The front end of a needle robot touches the patient. It guides the needle and comes off after each case. Distances run forward from the housing's front face.

- Housing: face 36 mm across, with an M24x1 thread, 8 mm deep.
- Needle: 1.27 mm thick, on the axis. Fully drawn back, its tip lies at 26.5 mm, and it should be covered there.
- Behind the needle follows a holder, 12 mm thick, which comes forward to 1 mm. The needle's hexagon, 10.4 mm over its corners, goes on to 8.5 mm.
- The needle shoots out at up to 500 mm/s and must not wander sideways.
- Staff in gloves unscrew it without tools.
- Steam sterilising, many times.
- The front end carries up to 10 N from any side.
- It is used during MRI imaging: no metal. Two a year, plus spares.

Repeated steam rules out most plastics that machine well; PPSU stands it. The nozzle is round, so it is turned from both ends.

The last 16 mm have a bore of 1.5 mm. That gives the needle 0.23 mm of play, or about 0.8° of lean. Behind it the bore opens to 3 mm, so the needle rubs only where it is guided.

A 13 mm bore from the rear runs to 12 mm past the housing's face. The 12 mm holder and the needle's hexagon fit inside, with 3.5 mm left ahead of the hexagon at full reach.

The nozzle goes on over the needle, which stands at least 26.5 mm out of the housing. Square steps in the bore would stand in the tip's way, 5 mm wide at the floor of the 13 mm bore and 0.75 mm wide from 3 to 1.5 mm. Either can blunt or bend it before it reaches the patient. So both steps are cones, which lead the tip in: one of 90° from 13 to 3 mm, which runs 5 mm forward from the floor, from 12 to 17 mm, and so stays clear of the hexagon, and one of 60° from 3 to 1.5 mm, in the last 1.3 mm of the 3 mm bore, so that the guide keeps its 16 mm.

The body is 27 mm across and 15 mm long, and a slim 8 mm spout goes on to 38 mm. The drawn-back tip lies 11.5 mm inside it and so never leaves its guide. Its end is rounded for the skin.

Six flutes, 3.5 mm deep, give gloved fingers a grip and leave 3.5 mm of wall over the bore. An M24x1 thread holds it to the housing.

CAD program (CadQuery, mm):

```python
"""Nozzle. z runs forward along the needle, and the housing's front face lies at z = 131; sizes that end in _S count backward."""

import cadquery as cq

NOSE_S = -131
NOZZLE_D, NOZZLE_S, SPOUT_S, SPOUT_D, NOZZLE_BORE, FLUTE_D, FLUTE_DEEP = 27, -146, -169, 8, 13, 10, 3.5
SPOUT_BORE, SPOUT_GUIDE, THROAT_D, FLUTE_FROM = 1.5, 16, 3, 8
BORE_LEAD, THROAT_LEAD = 5, 1.3  # cones of 90 and 60 degrees, which lead the needle's tip in as the nozzle goes on
SPIGOT_D = 24

r, spigot, face, top = NOZZLE_D / 2, SPIGOT_D / 2, -NOSE_S, -NOZZLE_S
nozzle = (
    cq.Workplane("XZ")
    .moveTo(NOZZLE_BORE / 2, face - 8)
    .lineTo(spigot - 0.6, face - 8)
    .lineTo(spigot, face - 7.4)
    .lineTo(spigot, face - 1.5)
    .lineTo(spigot - 0.8, face - 1.5)
    .lineTo(spigot - 0.8, face)
    .lineTo(r, face)
    .lineTo(r, top - 5)
    .radiusArc((r - 3, top - 1.5), -4)
    .lineTo(SPOUT_D / 2 + 2.5, top + 1)
    .radiusArc((SPOUT_D / 2 + 0.6, top + 3.5), 3)
    .lineTo(SPOUT_D / 2, -SPOUT_S - 2)
    .radiusArc((SPOUT_D / 2 - 2, -SPOUT_S), -2)
    .lineTo(SPOUT_BORE / 2, -SPOUT_S)
    .lineTo(SPOUT_BORE / 2, -SPOUT_S - SPOUT_GUIDE)
    .lineTo(THROAT_D / 2, -SPOUT_S - SPOUT_GUIDE - THROAT_LEAD)
    .lineTo(THROAT_D / 2, top - 3 + BORE_LEAD)
    .lineTo(NOZZLE_BORE / 2, top - 3)
    .close()
    .revolve(360, (0, 0), (0, 1))
)

flute = (
    cq.Workplane("XZ")
    .moveTo(0, top - FLUTE_FROM)
    .radiusArc((FLUTE_D / 2, top - FLUTE_FROM + FLUTE_D / 2), -FLUTE_D / 2)
    .lineTo(FLUTE_D / 2, top + 5)
    .lineTo(0, top + 5)
    .close()
    .revolve(360, (0, 0), (0, 1))
    .translate(((NOZZLE_D + FLUTE_D) / 2 - FLUTE_DEEP, 0, 0))
)
for k in range(6):
    nozzle = nozzle.cut(flute.rotate((0, 0, 0), (0, 0, 1), 60 * k))

result = nozzle
```
